When a robot finger bends at its knuckle, a pair of these rods curls its tip. Two fingers use this length, so 4,000 are needed a year.

Datum: line between the two pivots, 33.6 mm apart.
- The pair stands 3.4 mm apart on lugs 3.2 mm wide, and a 1 mm cross pin ties it together.
- At each end one rivet passes through both rods. Its shank is 1.98 mm in one rod and its tail 1.58 mm in the other, where it is rolled over. The two rivets enter from opposite sides.
- A spring coil of 3.1 mm outer radius lies across the rods' path. Its centre is 28.1 mm from the first pivot and comes as close as 4.0 mm to the pivot line, on the back side.
- The pair pulls with up to 105 N.
- One shape should serve both sides of the pair.

A flat link under tension is a laser job. I cut it from 1 mm stainless 304 and ream the holes in a jig.

The coil leaves only 0.9 mm beside the pivot line. A waist 2.6 mm wide centred on that line would reach 1.3 mm and foul it. I shift the waist 0.8 mm to the palm side: the back edge then lies 0.5 mm off the line and clears the coil by 0.4 mm, and the other edge runs straight from eye to eye.

The shift adds bending. At the 1 mm tie hole, 52 N per rod gives about 33 MPa of pull and 39 MPa of bending, which annealed 304 carries easily.

One eye is reamed to 2 mm for the shank and the other to 1.6 mm for the tail. There is a tie hole 6 mm from each pivot, so a second rod turned end for end makes the pair.

CAD program (CadQuery, mm):

```python
"""Coupling rod."""

import math
import cadquery as cq

FINGERS = {"index": ((29.4, 12.5, 120.6), 3.5, 34), "middle": ((9.7, 15, 122.7), 1, 40),
           "ring": ((-10.7, 15, 120), -2.5, 34), "little": ((-30.2, 11.5, 115.7), -5.5, 31)}
MID_LENGTH = FINGERS["index"][-1]
ROD_ANCHOR = (3.3, 6)
ROD_PIN = (-5.5, 4)
JOINT_Y = -1.5
PIN, BIG_PIN, ROOT_PIN = 2, 2.5, 4  # nominal shank sizes of shouldered pivots; this rod's rivets are of size PIN
TAIL = {PIN: 1.6, BIG_PIN: 2, ROOT_PIN: 2.5}  # a shouldered pivot's thin end
LEAD_IN = 0.3
ROD_SHEET = 1
ROD_WIDTH = 2.6
ROD_EYE = 2.1
TIE_AT = 6
TIE_D = 1
ROD_BOW = ROD_EYE - ROD_WIDTH / 2  # a rod's waist lies to the palm side, clear of the spring's coil


def rod_vector(length):
    """From the rods' anchor to their pin on the outer segment."""
    return cq.Vector(0, JOINT_Y + ROD_PIN[0] - ROD_ANCHOR[0], length + ROD_PIN[1] - ROD_ANCHOR[1])


def rod_side(span):
    """A flat link along x with an eye at each end and one straight edge."""
    neck, blend_r, waist = ROD_EYE + 2.4, 3.5, ROD_EYE - ROD_WIDTH
    drop = blend_r - waist
    slope = math.asin((ROD_EYE + blend_r) / math.hypot(neck, drop)) - math.atan2(drop, neck)
    eye_x, eye_y = ROD_EYE * math.sin(slope), -ROD_EYE * math.cos(slope)
    blend_x, blend_y = neck - blend_r * math.sin(slope), blend_r * math.cos(slope) - drop
    return (
        cq.Workplane("XY")
        .moveTo(0, ROD_EYE)
        .threePointArc((-ROD_EYE, 0), (eye_x, eye_y))
        .lineTo(blend_x, blend_y)
        .tangentArcPoint((neck, waist), relative=False)
        .lineTo(span - neck, waist)
        .tangentArcPoint((span - blend_x, blend_y), relative=False)
        .lineTo(span - eye_x, eye_y)
        .threePointArc((span + ROD_EYE, 0), (span, ROD_EYE))
        .close()
    )


def rod_holes(length):
    """The two rods of a pair lie end for end, so each rivet has its shank in one and its tail in the other."""
    span = rod_vector(length).Length
    return [(0, 0, PIN), (TIE_AT, ROD_BOW, TIE_D), (span - TIE_AT, ROD_BOW, TIE_D), (span, 0, TAIL[PIN])]


length = MID_LENGTH

rod = rod_side(rod_vector(length).Length).extrude(ROD_SHEET)
for x, y, d in rod_holes(length):
    rod = rod.faces(">Z").workplane(origin=(0, 0, 0)).moveTo(x, y).hole(d)
rod = rod.edges(cq.selectors.NearestToPointSelector((0, 0, ROD_SHEET))).chamfer(LEAD_IN)

result = rod
```
